The arm carries a disposable connector in front of a lift's carriage. Origin: the middle of the carriage face's lower edge; distances run forward and up.

1. Carriage face: 49 mm wide, 48.5 mm high, with M3 threads at height 8 in the middle, and at height 37, 7.5 mm to each side.
2. Connector: axis 39 mm ahead, back 28 mm across. It is lowered in from above and must pass the full height. Its ledge comes to rest at height 27.5.
3. Two clamping jaws, 11.6 mm thick, turn on bushes 5 mm across and 11.9 mm long, 21 mm ahead and 5 mm to each side, at mid-height 37. A 2.9 × 25 mm tapping screw holds each bush, from above. Opened, their tails need a stop 4 mm ahead.
4. The jaws pass on 105 N upward from the connector's axis.
5. Four magnets, 5 × 1 mm, at heights 6.5 and 24, 85° to each side of the rearward direction.
6. An induction coil, 36 mm across, starts 3.5 mm below.
7. Two a year.

So close to an induction coil a metal arm would heat, so this one is printed in PETG.

The jaws need support above and below. A slot from height 31 to 43 leaves two lugs, and gives the 11.9 mm bushes 0.1 mm of play. The slot's rear face, 4 mm ahead of the carriage, is the tails' stop. The upper lug is 5.5 mm thick and 35 mm wide at its root: 105 × 35/(35 × 5.5²/6) = 21 MPa. Printed upright, with supports under that lug, it bends along its layers. The screwed flange behind it still needs a proof load.

Below, a cradle with a 2.6 mm wall holds the connector in a bore of 28.6 mm. It ends at height 27.5, under the ledge. The same bore continues through both lugs, with a lead-in at the top. The magnets sit in pockets in the cradle's wall.

A 7.2 mm hole along the arm lets a driver reach the lowest screw.

CAD program (CadQuery, mm):

```python
"""Arm. The origin is the middle of the lower edge that lies on the carriage."""

import math
import cadquery as cq

CLEAR = {2.5: 2.9, 3: 3.4, 4: 4.5, 5: 5.5}
PILOT = {2: 1.75, 2.2: 1.9, 2.9: 2.5}  # for screws that form their thread in plastic
CSK_HEAD = 2.24  # ISO 10642 head, times the thread
SCREW_X, NEEDLE_X = -27, -85
CARRIAGE_Z = 216
CARRIAGE_H = 48.5
CARRIAGE_FRONT = -19
ARM_X = SCREW_X + CARRIAGE_FRONT
REACH = NEEDLE_X - ARM_X
ARM_W, ARM_FLANGE, ARM_NOSE_W, ARM_NOSE = 35, 4, 19, -25.6
ARM_SLOT = (31, 43)
ARM_SCREWS = [(0, 8), (-7.5, 37), (7.5, 37)]
BACK_R, CRADLE_PLAY = 14, 0.3  # the radius of the connector's back, and the play a side
CRADLE_R, CRADLE_WALL, CRADLE_H, CRADLE_EDGE = BACK_R + CRADLE_PLAY, 2.6, 27.5, -2.5
LEAD_IN = 0.6  # on the arm's top edge, and half of it on the cradle
MAGNET_D, MAGNET_T, MAGNET_Z = 5, 1, (222.5, 240)
CRADLE_MAGNET_AT = 85
CRADLE_MAGNET_R = CRADLE_R + 0.2
PIVOT_X, PIVOT_Y = -67, 5
PIVOT_THREAD = 10
UP = (0, 0, 1)
DOWN = (0, 0, -1)
FRONT = (-1, 0, 0)
REAR = (1, 0, 0)


def both(size):
    return -size / 2, size / 2


def polar(radius, degrees, z=0):
    return cq.Vector(radius * math.cos(math.radians(degrees)), radius * math.sin(math.radians(degrees)), z)


def block(x, y, z):
    """A box between two x, two y and two z."""
    return cq.Workplane("XY", origin=(x[0], y[0], z[0])).box(x[1] - x[0], y[1] - y[0], z[1] - z[0], centered=False)


def countersink(at, way, r):
    """A 90 degree cone that narrows to its tip."""
    return cq.Workplane(obj=cq.Solid.makeCone(r, 0, r, cq.Vector(at), cq.Vector(way)))


def bore(part, at, way, d, depth, lead_in=0):
    """A flat-bottomed hole from a face, with a chamfer or countersink at its mouth."""
    part = part.cut(cq.Workplane(cq.Plane(at, normal=way)).circle(d / 2).extrude(depth))
    if lead_in:
        part = part.cut(countersink(at, way, d / 2 + lead_in))
    return part


def countersunk(part, at, way, thread, depth):
    return bore(part, at, way, CLEAR[thread], depth, (CSK_HEAD * thread - CLEAR[thread]) / 2)


root, nose = ARM_W / 2, ARM_NOSE_W / 2
half = [(0, root), (-5.5, root), (-20, nose), (ARM_NOSE + 2.5, nose), (ARM_NOSE, nose - 2.5)]

cradle = (
    cq.Workplane("XY", origin=(REACH, 0, 0))
    .circle(CRADLE_R + CRADLE_WALL)
    .extrude(CRADLE_H)
    .cut(block((REACH + CRADLE_EDGE - ARM_W, REACH + CRADLE_EDGE), both(ARM_W), (0, CRADLE_H)))
)
plan = (
    cq.Workplane("XY")
    .polyline(half + [(x, -y) for x, y in reversed(half)])
    .close()
    .extrude(CARRIAGE_H)
    .edges("|Z")
    .edges("not >X")
    .fillet(1.5)
)

part = cradle.union(plan).cut(block((ARM_NOSE, -ARM_FLANGE), both(ARM_W), ARM_SLOT))
part = bore(part, (REACH, 0, CARRIAGE_H), DOWN, 2 * CRADLE_R, CARRIAGE_H, LEAD_IN)  # the cradle's bore runs up through both lugs
part = part.edges("|Z").edges("<X").fillet(0.6)
part = part.cut(countersink((REACH, 0, CRADLE_H), DOWN, CRADLE_R + LEAD_IN / 2).cut(plan))
for y, z in ARM_SCREWS:
    part = countersunk(part, (-ARM_FLANGE, y, z), REAR, 3, ARM_FLANGE)
part = bore(part, (-ARM_FLANGE, *ARM_SCREWS[0]), FRONT, 7.2, -REACH - ARM_FLANGE)  # way for the driver
for y in (-PIVOT_Y, PIVOT_Y):
    part = bore(part, (PIVOT_X - ARM_X, y, ARM_SLOT[1]), UP, 3.2, CARRIAGE_H)
    part = bore(part, (PIVOT_X - ARM_X, y, ARM_SLOT[0]), DOWN, PILOT[2.9], PIVOT_THREAD)
for a in (-CRADLE_MAGNET_AT, CRADLE_MAGNET_AT):
    for z in MAGNET_Z:
        at = polar(CRADLE_MAGNET_R + MAGNET_T, a, z - CARRIAGE_Z) + cq.Vector(REACH, 0, 0)
        part = bore(part, at, polar(-1, a), MAGNET_D + 0.2, 3)

result = part
```
